In the turning axis of a palletizing robot, a motor's pinion drives this wheel, which turns the hollow input sleeve of a reducer. The pinion has 26 teeth of module 3, is 24 mm wide and hardened, and runs 232.5 mm from the wheel's axis; it gives up to 100 Nm, and the wheel turns at up to 590 rpm in both directions. The sleeve centres the wheel on a 150 mm spigot and offers six M8 threads on a 180 mm circle in its flat face. The oil-filled chamber has a radius of 208 mm and leaves 30 mm of height above that face, except where a boss for one of the motor's screws hangs from the roof: between 112 and 140 mm from the wheel's axis it leaves only 16 mm. Yearly need: 400.

The centre distance fixes the teeth: 2 × 232.5 / 3 − 26 = 129. The tips then reach a radius of 196.5 mm, 11.5 mm clear of the chamber.

At 100 Nm the tooth force is 100 / 0.039 = 2,560 N. Over 24 mm of width and module 3, with a form factor of 2.5, this bends the teeth with about 90 MPa. Tempered 42CrMo4 bears that without hardening, and each wheel tooth meets the pinion only a fifth as often as a pinion tooth meets the wheel. So the blank is plasma-cut from tempered plate, milled, ground to H7 in its bore and hobbed, with no heat treatment afterwards to distort it.

One side is recessed to 340 mm across, leaving a 13 mm web and a rim almost 20 mm thick under the teeth. The recess faces the roof and is needed there: the web passes 3 mm below the hanging boss, which a wheel 24 mm thick throughout would strike. The screw heads reach 96.5 mm from the axis and pass inside the boss. The M8 heads stand 8 mm high on the web, so they stay 3 mm below the wheel's face and well clear of the chamber's roof.

The part in build123d (millimetres):

```python
"""Gear wheel."""

import math
from collections import namedtuple
from build123d import *

Holes = namedtuple("Holes", "at points d depth kind sink", defaults=("clear", None))


def polar(radius, angle, origin=(0, 0)):
    return origin[0] + radius * math.cos(math.radians(angle)), origin[1] + radius * math.sin(math.radians(angle))


def circle_of(radius, count, first=0):
    return [polar(radius, first + 360 * k / count) for k in range(count)]


def up(z, place=(0, 0)):
    return Pos(*place, z)


LEAD_IN = 1
PITCH = {3: 0.5, 4: 0.7, 5: 0.8, 6: 1, 8: 1.25, 10: 1.5, 12: 1.75, 16: 2, 20: 2.5, 24: 3}
CLEAR = {4: 4.5, 5: 5.5, 6: 6.6, 8: 9, 10: 11, 12: 13.5, 16: 17.5, 20: 21, 24: 25}
MODULE = 3
WHEEL_TEETH = 129
GEAR_WIDTH = 24
BACKLASH = 0.12
WHEEL_WEB, WHEEL_RECESS, WHEEL_BORE = 13, 340, 150
WHEEL_HOLES = Holes(up(WHEEL_WEB), circle_of(90, 6), CLEAR[8], WHEEL_WEB)


def outline(corners):
    """A polygon through (x, y, corner radius)."""
    with BuildSketch() as sketch:
        Polygon(*[corner[:2] for corner in corners], align=None)
        for x, y, *radius in corners:
            if any(radius):
                fillet(sketch.vertices().sort_by_distance((x, y, 0))[0], radius[0])
    return sketch.sketch


def chamfered(profile):
    """The points of a lathe profile (radius, z, chamfer)."""
    points = []
    for k, (r, z, *edge) in enumerate(profile):
        if not edge:
            points.append((r, z))
        for other in (profile[k - 1], profile[(k + 1) % len(profile)]) if edge else ():
            share = edge[0] / math.dist((r, z), other[:2])
            points.append((r + (other[0] - r) * share, z + (other[1] - z) * share))
    return points


def revolved(corners):
    with BuildPart() as part:
        revolve(Plane.XZ * outline(corners), Axis.Z)
    return part.part


def turned(profile, *holes):
    with BuildPart() as part:
        with BuildSketch(Plane.XZ):
            Polygon(*chamfered(profile), align=None)
        revolve(axis=Axis.Z)
        drill(*holes)
    return part.part


def sleeve(inner, outer, z0, z1):
    return turned([(inner, z0), (outer, z0), (outer, z1), (inner, z1)])


def pitch_of(holes):
    return 1.5 if holes.kind == "fine" else PITCH[holes.d]


def tap_drill(holes):
    return {8: 6.8, 12: 10.2}.get(holes.d, holes.d - pitch_of(holes))


def spots(holes, lift=0):
    return [holes.at * Pos(x, y, lift) for x, y in holes.points]


def drill(*patterns):
    """Cuts the patterns into the piece that is being built."""
    for holes in patterns:
        r, depth = holes.d / 2, holes.depth
        wall = [(r, 1), (r, -depth)]
        if holes.kind == "tap":
            wall += [(tap_drill(holes) / 2, -depth), (tap_drill(holes) / 2, -depth - 2 * pitch_of(holes))]
        elif holes.kind == "seat":
            wall = [(r + LEAD_IN, 0), (r, -LEAD_IN), (r, -depth)]
        elif holes.kind == "dowel":
            wall[1] = (r, -depth - 1)
        elif holes.kind != "blind":
            wall[1] = (r, -depth - 0.5)
        if holes.sink:
            wall[:1] = [(holes.sink[0] / 2, 1), (holes.sink[0] / 2, -holes.sink[1]), (r, -holes.sink[1])]
        tool = revolved([(0, wall[0][1]), *wall, (0, wall[-1][1])])
        add([place * tool for place in spots(holes)], mode=Mode.SUBTRACT)


def gear_outline(teeth):
    """Involute teeth of 20 degrees, the first on +x."""
    pitch = MODULE * teeth / 2
    base, root, tip = pitch * math.cos(math.radians(20)), pitch - 1.25 * MODULE, pitch + MODULE

    def involute(radius):
        angle = math.acos(min(base / radius, 1))
        return math.degrees(math.tan(angle) - angle)

    def flank(radius, side, middle):
        return polar(radius, middle + side * (90 / teeth - math.degrees(BACKLASH / 2 / pitch) + involute(pitch) - involute(radius)))

    start, edges = max(base, root), []
    for k in range(teeth):
        middle = 360 * k / teeth
        for side in (-1, 1):
            edges.append(Edge.make_three_point_arc(*(flank(radius, side, middle) for radius in (start, pitch, tip))))
            if start > root:
                edges.append(Edge.make_line(flank(root, side, middle), flank(start, side, middle)))
        edges.append(Edge.make_three_point_arc(flank(tip, -1, middle), polar(tip, middle), flank(tip, 1, middle)))
        edges.append(Edge.make_line(flank(root, 1, middle), flank(root, -1, middle + 360 / teeth)))
    return Face(Wire(edges))


with BuildPart() as part:
    extrude(gear_outline(WHEEL_TEETH), GEAR_WIDTH, dir=(0, 0, 1))
    add(sleeve(0, WHEEL_RECESS / 2, WHEEL_WEB, GEAR_WIDTH), mode=Mode.SUBTRACT)
    Hole(WHEEL_BORE / 2)
    drill(WHEEL_HOLES)

result = part.part
```
